- Free-running wheel of a small toy skateboard that carries a robot. It should look like a skateboard wheel held on by a nut.
- Datum: the axle's centreline and the face of its collar (9.5 mm across), a shallow cone whose rim lies 0.2 mm behind its tip. Distances are from the tip. The centreline runs 13 mm above the floor.
- Axle: a split ABS stub, 5.4 mm in diameter, ending 12.3 mm from the collar. Its two barbs start 9.7 mm out and spread to 6.3 mm. They can close to 5.4 mm as the wheel is pushed on.
- Swinging poles pass outside: stay within 16 mm of the collar.
- Load: up to 1.7 N on one wheel, a few turns a second, and falls from 0.75 m.
- Indoor floors, no grease. A child fits and removes it by hand.
- 240,000 a year.

The wheel must spin dry on an ABS stub and let the barbs open behind it. I mould it in PP, which slides on ABS without grease and takes knocks.

The bore is 5.6 mm, opening to 5.8 mm at the inner mouth, so there is always at least 0.2 mm of play. It is 9.4 mm long and ends just short of the barbs. A 7.1 mm counterbore then gives their 6.3 mm crests room. The stub's end lies about level with the outer face of the 12.2 mm wide wheel: 0.1 mm inside it when the wheel runs 0.2 mm off the collar, and 0.24 mm proud when its hub runs against the collar, which it touches 0.14 mm behind the tip.

The tread is 26 mm across, twice the axle's height. Tyre wall and web are both about 1.5 mm, so they cool alike. The web leaves the hub near mid-width and slopes out to join the tyre in its outer 2.9 mm, so the tyre's inner 9.3 mm overhangs. A 5 mm strip of it alone, with 1.7 N on its free edge, would bend about 0.25 mm at 8 MPa, and PP yields near 30 MPa. The whole ring bends less, so the tyre tilts little.

The mould parts at the tread's inner edge, which keeps flash off the running surface. A raised hexagon, 10.4 mm across flats, makes the nut.

The part in CadQuery (millimetres):

```python
"""Wheel. Z runs outward along the axle's centreline, from the wheel's inner face, which is drawn 0.2 mm off the collar."""

import math
import cadquery as cq

DRAFT = 0.6  # degrees, in the bore and on the nut's flats
GAP = 0.1  # how far the nut is sunk into the web, to join it
PLAY = 0.2  # how far the nut's chamfer reaches inside its flats at the top
LEAD_IN = 0.4
WHEEL_D, WHEEL_W, WHEEL_WALL, WHEEL_EDGE_R, WHEEL_DRAFT = 26, 12.2, 1.5, 0.8, 0.7
WHEEL_BORE, WHEEL_BORE_L, WHEEL_HUB_D = 5.6, 9.4, 9
WHEEL_RING_D, WHEEL_COUNTERBORE = 9.5, 7.1
WHEEL_DISH_DEEP, WHEEL_DISH_D, WHEEL_DISH_R = 4.4, 16, 2.5
WHEEL_NUT_AF, WHEEL_NUT_TOP = 10.4, 10.6


def tan(degrees):
    return math.tan(math.radians(degrees))


def outline(corners):
    """A polygon through corners (x, y), or (x, y, radius) where it is rounded."""
    points = [corner[:2] for corner in corners]
    sketch = cq.Sketch().polygon(points + points[:1])
    for x, y, radius in (corner for corner in corners if len(corner) > 2):
        sketch = sketch.vertices(cq.selectors.NearestToPointSelector((x, y, 0))).fillet(radius).reset()
    return sketch


def turned(corners):
    """A body of revolution through corners (radius, along the axis)."""
    return cq.Workplane("XZ").placeSketch(outline(corners)).revolve(360, (0, 0, 0), (0, 1, 0))


def make_wheel():
    rim, floor, taper = WHEEL_D / 2, WHEEL_W - WHEEL_DISH_DEEP, WHEEL_W * tan(WHEEL_DRAFT)
    inside, hub, bore = rim - WHEEL_WALL, WHEEL_HUB_D / 2, WHEEL_BORE / 2
    mouth = bore + WHEEL_BORE_L * tan(DRAFT)
    back = [(mouth + LEAD_IN, 0), (hub - taper, 0), (hub, floor - WHEEL_WALL), (WHEEL_DISH_D / 2 + LEAD_IN, floor - WHEEL_WALL, 1),
            (inside - taper, floor + WHEEL_WALL, LEAD_IN), (inside, 0, LEAD_IN)]
    tyre = [(rim, 0, WHEEL_EDGE_R), (rim - taper, WHEEL_W, WHEEL_EDGE_R)]
    dish = [(inside + taper, WHEEL_W, LEAD_IN), (WHEEL_DISH_D / 2, floor, WHEEL_DISH_R), (WHEEL_RING_D / 2, floor),
            ((WHEEL_RING_D - taper) / 2, WHEEL_W, LEAD_IN)]
    bearing = [(WHEEL_COUNTERBORE / 2, WHEEL_W, LEAD_IN / 2), ((WHEEL_COUNTERBORE - taper) / 2, WHEEL_BORE_L),
               (bore, WHEEL_BORE_L), (mouth, LEAD_IN)]
    wheel = turned(back + tyre + dish + bearing)
    # The mock nut round the hub
    nut = (
        cq.Workplane("XY", origin=(0, 0, floor - GAP))
        .polygon(6, WHEEL_NUT_AF, circumscribed=True)
        .extrude(WHEEL_NUT_TOP - floor + GAP, taper=DRAFT)
        .rotate((0, 0, 0), (0, 0, 1), 45)
        .intersect(turned([(hub - LEAD_IN, 0), (WHEEL_NUT_AF, 0), (WHEEL_NUT_AF, floor - 1),
                           (WHEEL_NUT_AF / 2 - PLAY, WHEEL_NUT_TOP), (hub - LEAD_IN, WHEEL_NUT_TOP)]))
    )
    return wheel.union(nut)


result = make_wheel()
```
